An electric aircraft's motor has a plain 5 mm shaft, and the propeller must be fixed to it so that it runs true and comes off for replacement.

Datum is the rear face of the motor's turning bell, x aft. The shaft sticks out to x 13. Behind the bell come three parts on the same axis:

- a drive washer from x 6 to x 16.5, with a conical bore that narrows aft at 5° a side, from 9.7 to 7.9 mm;
- the propeller's hub, to x 25.5, with a 6.05 mm bore;
- a spinner nut with 12 mm of M6 thread.

Your part joins them to the shaft. Peak torque is 0.27 N m at up to 11,000 rpm. The shaft has no flat or key and may not be machined. The nut pulls with at least 330 N. 3,000 a year.

A plain shaft has to be gripped by friction: 0.27 N m / (0.15 × 2.5 mm) = 720 N of squeeze. A cone gives that from a modest pull. At 5° and friction 0.15, 720 × 0.24 = 170 N is enough, and the nut gives 330 N.

The part is turned in one piece, so bore, cone and stud share an axis. The cone is 13.5 mm long and narrows from 10.4 to 8.0 mm. It starts 2 mm behind the bell and ends 1 mm short of the hub, so the nut has room to draw it aft into the washer. The 5 mm bore is 11.5 mm deep and takes 11 mm of the shaft.

One 0.8 mm slit across the diameter lets the cone close. It runs 19 mm deep, right through the cone and into the stud, so the cone also closes at its thin end.

The 6 mm stud is 20 mm long. Only the last 11 mm are threaded, so most of the hub sits on plain metal. Aluminium 7075-T6 gives the slit stud strength at low weight.

The model, in build123d:

```python
"""Collet. z points aft from its front face, which lies at x 2 from the bell."""

import math
from build123d import *

SHAFT_D = 5
COLLET_D = 10.4
COLLET_CONE = 13.5
COLLET_TAPER = 5
COLLET_BORE = 11.5
SLIT = 0.8
SLIT_DEPTH = 19
STUD_D = 6
STUD_LENGTH = 20
LOW = (Align.CENTER, Align.CENTER, Align.MIN)
sin, cos, tan = (lambda a, f=f: f(math.radians(a)) for f in (math.sin, math.cos, math.tan))


def cone_r(z):
    return COLLET_D / 2 - z * tan(COLLET_TAPER)


end, r, drill = COLLET_CONE + STUD_LENGTH, STUD_D / 2, SHAFT_D / 2 - 0.1
with BuildPart() as collet:
    with BuildSketch(Plane.XZ):
        Polygon((SHAFT_D / 2 + 0.3, 0), (cone_r(0), 0), (cone_r(COLLET_CONE), COLLET_CONE), (r, COLLET_CONE), (r, end - 0.7), (r - 0.7, end), (0, end),
                (0, COLLET_BORE + 0.5 + drill / tan(59)), (drill, COLLET_BORE + 0.5), (drill, COLLET_BORE), (SHAFT_D / 2, COLLET_BORE), (SHAFT_D / 2, 0.3), align=None)
    revolve()
    Box(COLLET_D + 2, SLIT, SLIT_DEPTH, align=LOW, mode=Mode.SUBTRACT)

result = collet.part
```
